- Presses the two copper jaws of a fuse clip onto the fuse's blade, for the life of the switch, in a warm cabinet.
- With a blade in place the jaws measure 9 mm over their outsides and 12 mm along the blade.
- The outer edge of each jaw has a notch 6.2 mm high and 2.9 mm deep to locate this piece.
- The blade is 6 mm thick and ends 1 mm inside the jaws' outer edge. This piece must also stop the fuse from sliding out endwise.
- Force wanted: at least 50 N on the jaws.
- It must go on by hand from the outer end. Quantity: 240,000 a year.

Copper relaxes when it is warm, so the force comes from a U of 301 stainless strip, blanked and bent on the multi-slide.

The strip is 0.8 mm thick and 6 mm wide, which drops into the 6.2 mm notches. Its inside bend radius is 3.2 mm, four thicknesses, so that the hard strip does not crack. The legs reach 13 mm from the back, the first 10 mm straight, and so cover most of the jaws' 12 mm.

Each leg is bent about 5° further in than it sits, for an estimated 60 N on the jaws; that is still to be measured. The back crosses the blade's end with about 1.3 mm of play and acts as its end stop.

The last 3 mm of each leg turn outward by 50°, on the same 3.2 mm radius, so that the spring goes on by hand. Straight legs would end 8.6 mm apart, closer still once they are bent in, and butt against the edges of the 9 mm jaws. The lip brings each tip out by 1.4 mm and the lean takes 0.8 mm back, so the free tips stand 8.6 + 2 × (1.4 − 0.8) = 9.8 mm apart and ride over the jaws. The push is hardest where each leg presses with about 43 N on a slope of 18°: at a friction of 0.2 (11°) it comes to 2 × 43 × tan 29°, or about 50 N, a firm push of the thumb.

The part in FreeCAD (millimetres):

```python
"""Clip spring, drawn with its legs parallel, about as they sit on the jaws; in the free spring each leg leans about 5 degrees further in."""

import FreeCAD as App
import Part
from FreeCAD import Vector

CLIP_T = 1.5
STRAP_T = 0.8
STRAP_W = 6
BLADE_T = 6
LIP_ANGLE = 50  # turns the tips outward, to ride over the jaws


def rounded_block(across, back, leg, radius, width):
    """Block from y = back to y = leg, with the two corners of its back rounded."""
    block = Part.makeBox(across, leg - back, width, Vector(-across / 2, back, -width / 2))
    corners = [
        e for e in block.Edges
        if abs(e.CenterOfMass.y - back) < 1e-6
        and abs(abs(e.CenterOfMass.x) - across / 2) < 1e-6
    ]
    return block.makeFillet(radius, corners)


inside = BLADE_T + 2 * CLIP_T - 0.4
leg = 5 * STRAP_T + 6  # straight to here; the lip goes on to 13 mm
thickness = STRAP_T
radius = 4 * STRAP_T
width = STRAP_W

outer = rounded_block(inside + 2 * thickness, 0, leg, radius + thickness, width)
inner = rounded_block(inside, thickness, leg, radius, width)

# Lip at the end of one leg, mirrored for the other
centre = Vector(-inside / 2 - thickness - radius, leg, -width / 2)
up = Vector(0, 0, 1)
lip = Part.makeCylinder(radius + thickness, width, centre, up, LIP_ANGLE)
lip = lip.cut(Part.makeCylinder(radius, width, centre, up, LIP_ANGLE))
other_lip = lip.mirror(Vector(0, 0, 0), Vector(1, 0, 0))

result = outer.cut(inner).fuse(lip).fuse(other_lip)
Part.show(result)
```
